A rover's small fixed antenna must see the horizon over the other deck fittings, the tallest of which, apart from the camera mast, rises 282 mm. This support lifts it. The deck is 12 mm thick, its upper face is the datum, and it has one clearance hole for an M8 screw from below. The antenna weighs 250 g, has a 50 mm base and ends in an M8 stud 12 mm long. Its 5 mm cable rises from the deck 48 mm from the axis and enters the antenna from the side, so the support has to stay inside it. Slopes reach 20° and trials take place on Earth. The yearly need is one.

At 370 mm the antenna's base stands 88 mm above the tallest neighbour. The load is tiny, about 1 N m at the foot on a 20° slope including the part's own weight, so simplicity decides.

I turn it in one piece from 6061-T6 bar. The shaft is a solid 32 mm, which gives a foot wide enough to stand square under a single M8 screw and plenty of metal round both threads. The top flares to 76 mm and gives the antenna's 50 mm base a full seat. The cable's inner side runs at 45.5 mm radius, so 7.5 mm remains free beside the flare.

The price is mass, about 1 kg. A tube with two welded ends would be lighter but takes three pieces and two joints for one support a year.

The part in FreeCAD (millimetres):

```python
"""Antenna stalk."""

import FreeCAD as App
import Part
from FreeCAD import Vector

Z = Vector(0, 0, 1)
PITCH = {3: 0.5, 4: 0.7, 5: 0.8, 6: 1.0, 8: 1.25, 16: 2.0}
PANEL = 12
STALK_H = 370


def tap(shape, m, length, head, along):
    """Cut the tapped hole of a screw: where its head bears and which way it points."""
    thread = Part.makeCylinder(m / 2, length + 2 * PITCH[m], head, along)
    drill = Part.makeCylinder(round(m - PITCH[m], 1) / 2, length + 5 * PITCH[m], head, along)
    return shape.cut(thread.fuse(drill))


# Stem, flare and head, with a 0.5 chamfer at the foot and a 2 chamfer at the top
foot = Part.makeCone(32 / 2 - 0.5, 32 / 2, 0.5)
stem = Part.makeCylinder(32 / 2, STALK_H - 26 - 0.5, Z * 0.5)
flare = Part.makeCone(32 / 2, 76 / 2, 14, Z * (STALK_H - 26))
head = Part.makeCylinder(76 / 2, 12 - 2, Z * (STALK_H - 12))
rim = Part.makeCone(76 / 2, 76 / 2 - 2, 2, Z * (STALK_H - 2))
stalk = foot.multiFuse([stem, flare, head, rim]).removeSplitter()

# The lower screw comes through a panel into the base
stalk = tap(stalk, 8, 25, Z * -PANEL, Z)
stalk = tap(stalk, 8, 12, Z * STALK_H, Z * -1)

result = stalk
Part.show(result)
```
